If the controller fails, this piece stops a robot's turret at both ends of its swing. It hangs from an iron boss on the turret, 216 mm from the swing axis, and meets a fixed lug on the base.

Measured down from the boss's face, the lug's top is at 25 mm, and other parts of the base pass at 55 mm. With the piece 45 degrees round from the lug, 196 mm is free below the boss, down to the base's foot. Toward the swing axis, the base's round wall passes 22.5 mm from the piece's axis. The boss is about 60 mm wide and can be bored up to 50 mm deep. At each end of the range, the piece's axis is 37.5 mm from the middle of the lug, which is 32 mm wide.

A bought polyurethane sleeve, 5 mm thick and 24 mm long, goes over the free end; bores come in many sizes. The drive's peak torque is 4,900 N m and its top speed 128 degrees a second; the arm carries 50 kg up to 2,066 mm from the swing axis.

After a crash it must be replaceable from below. 300 a year, in splashing water.

The peak torque presses with 4,900 / 0.216 = 22.7 kN. Between the lug's top and the pin's end, the force acts about 36 mm below the boss.

At the end of the range there is 37.5 − 16 = 21.5 mm for pin and sleeve. A 28 mm pin with its sleeve has a radius of 19 mm and leaves 2.5 mm, so it touches under a degree later.

Bending is 22.7 kN × 36 mm over a section modulus of 2,155 mm³, about 380 MPa. Mild steel would bend, so the pin is 42CrMo4, quenched and tempered, with a yield of 750 MPa.

That holds a turret that leans on the stop or runs on slowly. At full speed (2.23 rad/s) the 50 kg alone bring ½ × 50 × 2.066² × 2.23², about 530 J. The pin yields at 45 kN, so with 5 mm of sleeve it takes less than 45 kN × 5 mm = 225 J before it bends. That a bending pin still stops the arm is not shown: until a crash at full speed and full load has proved it, nobody may rely on this stop to keep the arm out of a space.

It stands out 48 mm, which overlaps the lug by 23 and clears the base below it by 7; the sleeve clears the base's round wall by 3.5. Another 40 mm is pressed into the boss with 0.06 mm of interference, and a slim lead starts it straight. An M16 thread in the free end, 20 mm deep, takes a puller. The fit presses with about 150 MPa on 3,340 mm², so at a friction of 0.12 the pin comes out at some 60 kN. Even a class 12.9 M10 screw is good for only 56; a class 10.9 M16 screw carries 130 kN. The thread's core hole ends 19 mm below the boss, so the pin is solid where it bends most. The pin is drawn with the turret 45 degrees round from the lug, where it has room to come down. A bent one is first sawn off near the boss and its stub tapped anew. The whole pin is turned from bar and blackened.

CAD program (CadQuery, mm):

```python
"""J1 stop."""

import math
import cadquery as cq

POINT = math.tan(math.radians(20))  # height of a 140 degree drill point, a radius
PITCH = {16: 2}


def tapped(d, depth):
    """A tapped hole below z = 0: depth is the full thread; the core hole goes three pitches further."""
    pitch = PITCH[d]
    r, core = d / 2, (d - pitch) / 2
    drilled = depth + 3 * pitch
    return (
        cq.Workplane("XZ")
        .polyline([
            (0, -drilled - core * POINT),
            (core, -drilled),
            (core, -depth),
            (r, -depth),
            (r, 0),
            (0, 0),
        ])
        .close()
        .revolve(360, (0, 0, 0), (0, 1, 0))
    )


STOP_PRESS = 0.06


def make_stop(d, depth, out):
    """A stop pin: z = 0 is the mouth of its socket, in the boss's face. z points to the free end, which hangs down in the robot."""
    r = (d + STOP_PRESS) / 2
    outside = [(r - 0.5, -depth), (r, 2 - depth), (r, out - 2), (r - 1, out)]
    puller_tap = tapped(16, 20).translate((0, 0, out))  # the press fit lets go at some 60 kN, too much for M10
    return (
        cq.Workplane("XZ")
        .polyline([(0, -depth), *outside, (0, out)])
        .close()
        .revolve(360, (0, 0, 0), (0, 1, 0))
        .cut(puller_tap)
    )


result = make_stop(28, 40, 48)
```
